A museum's armoured robot wears an antenna on each side of its head, purely for looks.
- It sits on a flat, upright side of the head, with at least 20 mm of flat all round the fixing point.
- One M4 socket screw holds it and reaches a thread 31 mm inside that surface. The same screw also clamps the head's rear cover, so the antenna must pass its pull on.
- The tip should stand at least 120 mm above the screw and lean away from the head.
- It is set leaning back by 12°.
- It gets knocked when dusted: allow 10 N at the tip.
- One shape should serve both sides if possible. Four are needed a year, painted to match the head.

Leaning outward but symmetrical front to back, one shape fits both sides when turned round. The blade rises 135 mm above the screw and moves out by 19 mm on the way. It tapers from 8 × 22 mm at the root to 6 × 9 mm at the tip.

A 10 N knock gives 10 × 125 = 1,250 N mm near the root, or about 5 MPa on 235 mm³. PA12 stands that and bends before it breaks, which is kinder to a cleaner's hand than metal. Sintering makes the blade and its foot in one piece with no tool.

The foot is a 40 mm disc, 6 mm thick, with a cone above it. It spreads the screw's pull over the head's flat side. The screw's head lies in a 9 mm well with 4 mm of nylon beneath. Only friction under the foot holds the 12° lean, so a hard knock turns the antenna and it has to be set again.

The part in build123d (millimetres):

```python
"""Antenna."""

from functools import cache
from build123d import *

X = Vector(1, 0, 0)
Z = Vector(0, 0, 1)
ADD = Mode.ADD
CUT = Mode.SUBTRACT
CLEAR = {2: 2.4, 3: 3.4, 4: 4.5, 5: 5.5, 6: 6.6, 8: 9, 10: 11}
WELL_D = 9
ANTENNA_L = 135
ANTENNA_OUT = 24


def frame(origin, z=Z, x=None):
    return Location(Plane(tuple(origin), x_dir=x and tuple(x), z_dir=tuple(z)))


def rod(start, way, d, length, mode=ADD):
    with Locations(frame(start, way)):
        Cylinder(d / 2, length, align=(Align.CENTER, Align.CENTER, Align.MIN), mode=mode)


def bore(start, way, d, length):
    rod(start, way, d, length, CUT)


def cone(start, way, d0, d1, length, mode=ADD):
    with Locations(frame(start, way)):
        Cone(d0 / 2, d1 / 2, length, align=(Align.CENTER, Align.CENTER, Align.MIN), mode=mode)


@cache
def make_antenna():
    with BuildPart() as antenna:
        rod((0, 0, 0), X, 40, 6)
        cone((6, 0, 0), X, 40, 30, 4)
        for x, z, thick, wide in ((5, 10, 8, 22), (ANTENNA_OUT, ANTENNA_L, 6, 9)):
            with BuildSketch(Plane.XY.offset(z)):
                with Locations((x, 0)):
                    RectangleRounded(thick, wide, 2)
        loft()
        bore((0, 0, 0), X, CLEAR[4], 10)
        bore((4, 0, 0), X, WELL_D, 10)
    return antenna.part


result = make_antenna()
```
